Design a robot's hollow forearm; 200 a year, outdoors, oil in the rooms at both ends. Datum: x along roll axis A4, from under elbow axis A3, which runs along y at z = 41. Angles at x-faces go from y to z.

- A3 reducer: face y −150, bore 250, twenty M10 on 280 mm circle.
- A3 motor: face y 150, pilot 130, four M12 on 215; its 30 mm pinion, with a 44 mm hub down to y 86, crosses to the reducer.
- Three wrist motors: face x −175, radius 85.5 at 0° and ±108°; pilots 80, four M8 on 130. Their 30 mm shafts need 50 mm steady bores at x 312, and 37 mm bearings and 35 mm seals at the front.
- Gear case: face x 980, pilot 190, twenty M8 on 212; on the same circle an 8 mm dowel at 180° and 10 mm guide pins at 144° and −36°.
- Idler pin: 12 mm, face x 975, radius 60, 22°.
- Pads: mast (245, −20, 146), cables (480, 0, 125), four M8 each.
- Stop buffers on the link, 195 mm from A3.

Peaks: 10 kN m bending, 2.6 kN m torsion.

One casting joins all these faces, so they can be machined to each other. Ductile iron in sand suits 200 a year and hollow rooms that must hold oil.

The front is 232 mm round with a 10 mm wall, about 7 mm at two side flats. Even the full 10 kN m gives only some 30 MPa there, so stiffness and casting set the wall. Toward the elbow the section grows and squares up to take the three motors.

A3's pinion passes between two wrist shafts with 10 mm to spare on each side, and its hub clears one of them by 4 mm. An inner wall with a lip seal keeps the reducer's oil out of the tube. The 28 mm front wall does the same for the gear case and carries the pinions' bearings.

Lugs inside hold the steady bores, with flared mouths that guide the shafts in from behind. A lug beside the reducer meets the stop buffers.

The mould parts along A4, with one long core and two side cores. Faces carry 3 mm of stock.

CAD program (CadQuery, mm):

```python
"""Forearm."""

import math

import cadquery as cq

X, Y, Z = cq.Vector(1, 0, 0), cq.Vector(0, 1, 0), cq.Vector(0, 0, 1)
PITCH = {3: 0.5, 4: 0.7, 5: 0.8, 6: 1, 8: 1.25, 10: 1.5, 12: 1.75, 16: 2, 20: 2.5, 24: 3}
STOCK = 3
LEAD = 0.8  # lead-in chamfer of seats and spigots
DOWEL, DOWEL_SET = (8, 20), 8  # diameter and length; how deep it is pressed into the first piece
PLUG = (16, 1.5, 8)  # DIN 906: thread, pitch, length
GAUGE_PIN = 5


def spaced(count, first=0.0):
    return tuple(first + 360 * k / count for k in range(count))


def polar(r, angle):
    return r * math.cos(math.radians(angle)), r * math.sin(math.radians(angle))


def across(way):
    """The two axes that lie in a face which looks along way."""
    return (Y, Z) if abs(way.x) > 0.9 else (X, Z) if abs(way.y) > 0.9 else (X, Y)


def spots(centre, way, pairs):
    u, v = across(way)
    return [centre + u * a + v * b for a, b in pairs]


def around(centre, way, ring):
    """Points on a ring of (radius, angles)."""
    r, angles = ring
    return spots(centre, way, [polar(r, a) for a in angles])


def corners(a, b):
    return [(a, b), (-a, b), (-a, -b), (a, -b)]


def tapped(name, points, way, m, depth, through=False, pitch=None):
    return name, points, way, m, depth, through, pitch or PITCH[m]


def plugged(points, way, wall):
    return tapped("oil plug", points, way, PLUG[0], wall, True, PLUG[1])


def beside(angle, pairs):
    """Points from (outward, sideways) on the radius at the given angle."""
    c, s = polar(1, angle)
    return [(u * c - v * s, u * s + v * c) for u, v in pairs]


ARM_OFFSET = 41
RANGE = {"A1": (-185, 185), "A2": (-120, 70), "A3": (-120, 155), "A4": (-350, 350), "A5": (-125, 125), "A6": (-350, 350)}
R3_BODY, R3_BACK, R3_CASE_RING = 250, 38, (140, spaced(20, 9))
MAIN_MOTOR_PILOT, MAIN_MOTOR_RING = 130, (107.5, spaced(4, 45))
WRIST_MOTOR_PILOT, WRIST_MOTOR_RING = 80, (65, spaced(4, 45))
PILOT = 5  # depth of a carrier's or the gear case's recess
BEARINGS = {"6002": (15, 32, 9), "6202": (15, 35, 11), "6006": (30, 55, 13), "6009": (45, 75, 16), "6910": (50, 72, 12), "6805": (25, 37, 7), "6806": (30, 42, 7)}
BUFFER = (34, 52, 26)
A3_FACE = -188
STOP_GAP = 1
ELBOW_R = 195
ELBOW_Y = -158
ELBOW_SEATS = ((155, 1), (192, -1))
A3_GAUGE_Y = -140  # the zero gauge's hole, in line with the link's at A3 = 90
ARM_REAR, ARM_FRONT, ARM_R, ARM_WALL = -175, 980, 116, 10
ARM_ROWS = [
    (ARM_REAR - STOCK, -100, 146, -150, 152, 4.5), (-20, -112, 142, -152, 168, 3.6), (150, -120, 134, -142, 146, 2.9), (320, -121, 124, -128, 124, 2.3),
    (490, -119, 119, -120, 119, 2.05), (660, -117, 117, -117, 117, 2), (820, -116, 116, -116, 116, 2), (ARM_FRONT + STOCK, -116, 116, -116, 116, 2),
]
ARM_ROOM = [
    (x, y0 + ARM_WALL, y1 - ARM_WALL, z0 + ARM_WALL, z1 - ARM_WALL, n)
    for x, (_, y0, y1, z0, z1, n) in zip((ARM_REAR + 22, *(r[0] for r in ARM_ROWS[1:-1]), ARM_FRONT - 36), ARM_ROWS)
]
ARM_ELBOW = Z * ARM_OFFSET
CREASE, CREASE_R = [(420, 104, 59), (600, 105, 51), (780, 104, 41), (950, 99, 30)], 16  # a soft ridge along each upper side: x, radius and angle of its centre
ARM_LAND = (670, 915, 114)  # a flat on each side, drafted from the parting: from x, to x, half width
ARM_BOSS_R, ARM_BOSS_Y, A3_MOTOR_Y, A3_WALL = 155, A3_FACE + R3_BACK, 150, (-78, -62)
INPUT_SEAL = (30, 52, 8)
STAGE_MODULE = 1.5
PINION_TEETH = 18
WHEEL_TEETH = 96
SHAFT_R, SHAFT_ANGLES = STAGE_MODULE * (PINION_TEETH + WHEEL_TEETH) / 2, (108, -108, 0)
SHAFT_RING = (SHAFT_R, SHAFT_ANGLES)
A6_TEETH, IDLER_TEETH = 48, 32
IDLER_R, IDLER_REACH = STAGE_MODULE * (IDLER_TEETH + A6_TEETH) / 2, STAGE_MODULE * (IDLER_TEETH + PINION_TEETH) / 2
IDLER_ANGLE = math.degrees(math.acos((IDLER_R**2 + SHAFT_R**2 - IDLER_REACH**2) / (2 * IDLER_R * SHAFT_R)))
STAGE_IDLER, IDLER_PIN = cq.Vector(ARM_FRONT - PILOT, *polar(IDLER_R, IDLER_ANGLE)), 12
PINION_REAR, PINION_SEAL = 958, (25, 35, 7)  # the forearm's front wall shuts the gear room, with a lip seal at each pinion
STEADY_X, STEADY_HOLE, STEADY_LUG, STEADY_FLARE = 312, 50, (62, 26), (3, 14)  # the flare's width at the mouth, and its length as cast
CASE_BORE = 186
CASE_PILOT = 190
ARM_RING_R = 106
FRONT_WALL = ARM_FRONT - 8
FIXTURE_HOLES = around(X * FRONT_WALL, X, (SHAFT_R - STEADY_LUG[0] / 2 - 1, SHAFT_ANGLES))  # tie bolts hold the forearm on end while it is milled; plugged afterwards
CASE_DOWEL = (180,)  # it clocks the gear case, so that each pinion's two bearings are in line
LEAD_PIN, LEAD_PINS = (10, 80, 16), (ARM_RING_R, (144, -36))
MAST_PAD, MAST_FOOT, MAST_SCREWS = cq.Vector(245, -20, 146), (90, 90, 8), corners(34, 34)
ARM_PAD = cq.Vector(480, 0, 125)
ARM_PAD_SCREWS = corners(55, 20)
ELBOW_FACES = [(angle + end - side * STOP_GAP, side) for (angle, side), end in zip(ELBOW_SEATS, RANGE["A3"])]
ELBOW_LUG = [(ELBOW_R - 19, ELBOW_Y - BUFFER[1] / 2, ARM_BOSS_Y + 6), (ARM_BOSS_R - 6, ARM_BOSS_Y + 6, -30)]
WRIST_MOTORS = around(X * ARM_REAR, X, SHAFT_RING)
WRIST_MOTOR_SCREWS = [q for p in WRIST_MOTORS for q in around(p, X, WRIST_MOTOR_RING)]
ARM_PLUG = cq.Vector(0, -105, ARM_OFFSET + ARM_BOSS_R + 5)
# name, points, way, size, height, fit
ARM_SEATS = [
    ("reducer face", [ARM_ELBOW + Y * ARM_BOSS_Y], -Y, 2 * ARM_BOSS_R + 6, STOCK + 1, 0),
    ("case bore", [ARM_ELBOW + Y * (ARM_BOSS_Y + 20)], -Y, R3_BODY, 20, 20),
    ("seal seat", [ARM_ELBOW + Y * (A3_WALL[0] + INPUT_SEAL[2])], -Y, INPUT_SEAL[1], INPUT_SEAL[2] + 1, INPUT_SEAL[2]),
    ("A3 motor face", [ARM_ELBOW + Y * A3_MOTOR_Y], Y, 260, STOCK + 1, 0),
    ("A3 motor pilot", [ARM_ELBOW + Y * (A3_MOTOR_Y - 10)], Y, MAIN_MOTOR_PILOT, 10, 10),
    ("mast pad", [MAST_PAD], Z, (110, 110, 11), STOCK + 1, 0),
    ("carrier pad", [ARM_PAD], Z, (156, 86, 11), STOCK + 1, 0),
    ("motor face", [cq.Vector(ARM_REAR, 23, 0)], -X, (266, 322, 11), STOCK + 1, 0),
    ("wrist motor pilots", [p + X * 10 for p in WRIST_MOTORS], -X, WRIST_MOTOR_PILOT, 10, 10),
    ("front face", [X * ARM_FRONT], X, 2 * ARM_R + 8, STOCK + 1, 0),
    ("front pilot", [X * (ARM_FRONT - PILOT)], X, CASE_PILOT, PILOT, PILOT),
    ("idler face", [STAGE_IDLER], X, 30, STOCK + 1, 0),
    ("pinion bearings", around(X * PINION_REAR, X, SHAFT_RING), X, BEARINGS["6805"][1], ARM_FRONT - PINION_REAR, ARM_FRONT - PINION_REAR),
    ("pinion seals", around(X * (PINION_REAR - PINION_SEAL[2] - 1), X, SHAFT_RING), X, PINION_SEAL[1], PINION_SEAL[2] + 1, 0),
]
# name, points, way, diameter, depth, through, thread pitch
ARM_HOLES = [
    tapped("A3 case screws", around(ARM_ELBOW + Y * ARM_BOSS_Y, Y, R3_CASE_RING), -Y, 10, 20),
    tapped("A3 motor screws", around(ARM_ELBOW + Y * A3_MOTOR_Y, Y, MAIN_MOTOR_RING), Y, 12, 22),
    tapped("wrist motor screws", WRIST_MOTOR_SCREWS, -X, 8, 16),
    plugged(FIXTURE_HOLES, X, FRONT_WALL - ARM_ROOM[-1][0]),
    tapped("extension screws", around(X * ARM_FRONT, X, (ARM_RING_R, spaced(20, 9))), X, 8, 22),
    ("dowels", around(X * ARM_FRONT, X, (ARM_RING_R, CASE_DOWEL)), X, DOWEL[0], DOWEL_SET, False, 0),
    ("guide pins", around(X * ARM_FRONT, X, LEAD_PINS), X, LEAD_PIN[0], LEAD_PIN[2], False, 0),
    ("idler pin", [STAGE_IDLER], X, IDLER_PIN, STAGE_IDLER.x - ARM_ROOM[-1][0], True, 0),
    ("steady seats", around(X * (STEADY_X - STEADY_LUG[1] / 2), X, SHAFT_RING), -X, STEADY_HOLE, STEADY_LUG[1], True, 0),
    ("zero gauge", [ARM_ELBOW + cq.Vector(0, A3_GAUGE_Y, -ARM_BOSS_R)], -Z, GAUGE_PIN, 10, False, 0),
    tapped("earth screw", [ARM_PAD], Z, 6, 13),
    tapped("mast screws", spots(MAST_PAD, Z, MAST_SCREWS), Z, 8, 14),
    tapped("carrier screws", spots(ARM_PAD, Z, ARM_PAD_SCREWS), Z, 8, 14),
    plugged([ARM_PLUG], Z, 33),
]


def facing(origin, way):
    return cq.Plane(origin, across(way)[0], way)


def oblong(length, width, radius):
    return cq.Sketch().rect(length, width).vertices().fillet(radius)


def rod(d, start, end, at=cq.Vector(0, 0, 0), way=Z):
    return cq.Workplane(facing(at + way * start, way)).circle(d / 2).extrude(end - start)


def turned(profile, at, way):
    """A section of (radius, height), revolved."""
    out = across(way)[0]
    return cq.Workplane(cq.Plane(at, out, out.cross(way))).polyline(profile).close().revolve(360, (0, 0, 0), (0, 1, 0))


def pad(at, way, length, width, depth, radius=10):
    """A drafted cast pad whose top lies at the given point."""
    grow = depth * 0.1
    foot = oblong(length + 2 * grow, width + 2 * grow, radius + grow).moved(cq.Location(cq.Vector(0, 0, -depth)))
    return cq.Workplane(facing(at, way)).placeSketch(foot, oblong(length, width, radius)).loft(ruled=True)


def boss(at, way, d, depth):
    return turned([(0, 0), (d / 2, 0), (d / 2 + depth * 0.15, -depth), (0, -depth)], at, way)


def flowing(rows):
    """A smooth body along x through full ovals, widest at z = 0."""
    wires = []
    for x, y0, y1, z0, z1, n in rows:
        points = []
        for angle in spaced(32, 270):
            c, s = polar(1, angle)
            r = (abs(c) ** n + abs(s) ** n) ** (-1 / n)
            points.append(cq.Vector(x, (y0 + y1) / 2 + r * c * (y1 - y0) / 2, r * s * (z1 if s > 0 else -z0)))
        wires.append(cq.Wire.assembleEdges([cq.Edge.makeSpline(points, periodic=True, parameters=list(range(33)))]))
    return cq.Workplane(obj=cq.Solid.makeLoft(wires))


def drilled(holes):
    """What drills, reamers and taps take away."""
    solids = []
    for _, points, way, d, depth, through, pitch in holes:
        r, end = d / 2, depth + 0.5 * through
        section = [(0, 0.5), (r, 0.5), (r, -end)]
        if pitch and not through:
            r, end = (d - pitch) / 2, end + 2 * pitch
            section += [(r, -depth), (r, -end)]
        section.append((0, -end - (0 if through else 0.6 * r)))
        for p in points:
            solids += turned(section, p, way).solids().vals()
    return cq.Workplane().newObject(solids)


def milled(seats):
    """What the cutter takes away at the seats."""
    solids = []
    for _, points, way, size, height, fit in seats:
        for p in points:
            if isinstance(size, tuple):
                tool = cq.Workplane(facing(p, way)).placeSketch(oblong(*size)).extrude(height)
            else:
                r = size / 2
                wall = [(r, fit - LEAD), (r + LEAD, fit), (r + LEAD, height + 0.5)] if fit else [(r, height)]
                tool = turned([(0, 0), (r, 0), *wall, (0, wall[-1][1])], p, way)
            solids += tool.solids().vals()
    return cq.Workplane().newObject(solids)


def forearm_skin():
    face = ARM_BOSS_Y - STOCK
    elbow = (
        cq.Sketch()
        .polygon([(0, face), (ARM_BOSS_R, face), (ARM_BOSS_R, -50), (100, -10), (0, -10), (0, face)])
        .vertices(">>Y[1]")
        .fillet(40)
    )
    arm = (
        flowing(ARM_ROWS)
        .union(cq.Workplane("XY", origin=ARM_ELBOW).placeSketch(elbow).revolve(360, (0, 0, 0), (0, 1, 0)))
        .union(boss(ARM_ELBOW + Y * (A3_MOTOR_Y + STOCK), Y, 246, 80))
        .union(pad(MAST_PAD + Z * STOCK, Z, MAST_FOOT[0], MAST_FOOT[1], 45))
        .union(pad(ARM_PAD + Z * STOCK, Z, 136, 66, 18))
    )
    for inner, y0, y1 in ELBOW_LUG:
        near, far = (beside(angle, [(r, -side * BUFFER[2]) for r in (inner, ELBOW_R + 19)]) for angle, side in ELBOW_FACES)
        lug = cq.Workplane("XZ", origin=ARM_ELBOW + Y * y0).polyline(near + far[::-1]).close().extrude(y0 - y1)
        arm = arm.union(lug.edges("|Y").fillet(4))
    for side in (1, -1):
        centres = [cq.Vector(x, side * polar(r, angle)[0], polar(r, angle)[1]) for x, r, angle in CREASE]
        arm = arm.union(cq.Workplane(obj=cq.Solid.makeLoft([cq.Workplane(facing(p, X)).circle(CREASE_R).val() for p in centres])))
        start, end, half = ARM_LAND
        roofs = [
            [cq.Vector(x + out * s * 3, side * (half + out), z) for out, z in ((0, 0), (-1, 35), (10, 35), (10, -35), (-1, -35))]
            for x, s in ((start, -1), (end, 1))
        ]
        arm = arm.cut(cq.Workplane(obj=cq.Solid.makeLoft([cq.Wire.makePolygon(roof, close=True) for roof in roofs], True)))
    arm = arm.union(boss(ARM_PLUG, Z, 30, 14))
    land, room = R3_BODY / 2 - STOCK, R3_BODY / 2 + 2
    recess = turned([(0, face), (land, face), (land, face + 18), (room, face + 22), (room, A3_WALL[0]), (0, A3_WALL[0])], ARM_ELBOW, Y)
    return arm.cut(recess.faces(">Y").edges().fillet(3))


def forearm_room():
    room = (
        flowing(ARM_ROOM)
        .cut(rod(R3_BODY + 30, ARM_BOSS_Y, A3_WALL[1], ARM_ELBOW, Y))
        .cut(rod(240, A3_MOTOR_Y - 36, A3_MOTOR_Y, ARM_ELBOW, Y))
        .cut(pad(MAST_PAD - Z * 32, -Z, *MAST_FOOT[:2], 40))
        .cut(pad(ARM_PAD - Z * 24, -Z, 136, 66, 20))
        .union(rod(INPUT_SEAL[1] - 8, A3_WALL[0] - 5, 0, ARM_ELBOW, Y))
        .union(rod(MAIN_MOTOR_PILOT - 2 * STOCK, 60, A3_MOTOR_Y + 10, ARM_ELBOW, Y))
    )
    for p in WRIST_MOTORS:
        room = room.union(rod(WRIST_MOTOR_PILOT - 4, -10, 30, p, X))
    room = (
        room.union(rod(CASE_BORE - 6, FRONT_WALL, ARM_FRONT + 10, way=X))
        .union(rod(30, ARM_FRONT - 14, ARM_FRONT, way=X))
        .cut(boss(STAGE_IDLER + X * STOCK, X, 26, 8))
    )
    for p in around(X * ARM_FRONT, X, SHAFT_RING):
        room = room.union(rod(29, -40, 10, p, X))
    half, r = STEADY_LUG[1] / 2, STEADY_HOLE / 2
    for angle, p in zip(SHAFT_ANGLES, around(X * STEADY_X, X, SHAFT_RING)):  # the steadies' lugs, with flared mouths
        web = (
            cq.Workplane("XY", origin=(STEADY_X, SHAFT_R, 0))
            .box(2 * half, SHAFT_R, 44, centered=(True, False, True))
            .rotate((0, 0, 0), (1, 0, 0), angle)
        )
        mouth = [(0, -half - 1), (r + STEADY_FLARE[0] + 0.5, -half - 1), (r - STOCK, STEADY_FLARE[1] - half), (r - STOCK, half + 1), (0, half + 1)]
        room = room.cut(web).cut(rod(STEADY_LUG[0], -half, half, p, X)).union(turned(mouth, p, X))
    return room


blank = forearm_skin().cut(forearm_room())

result = blank.cut(milled(ARM_SEATS)).cut(drilled(ARM_HOLES))
```
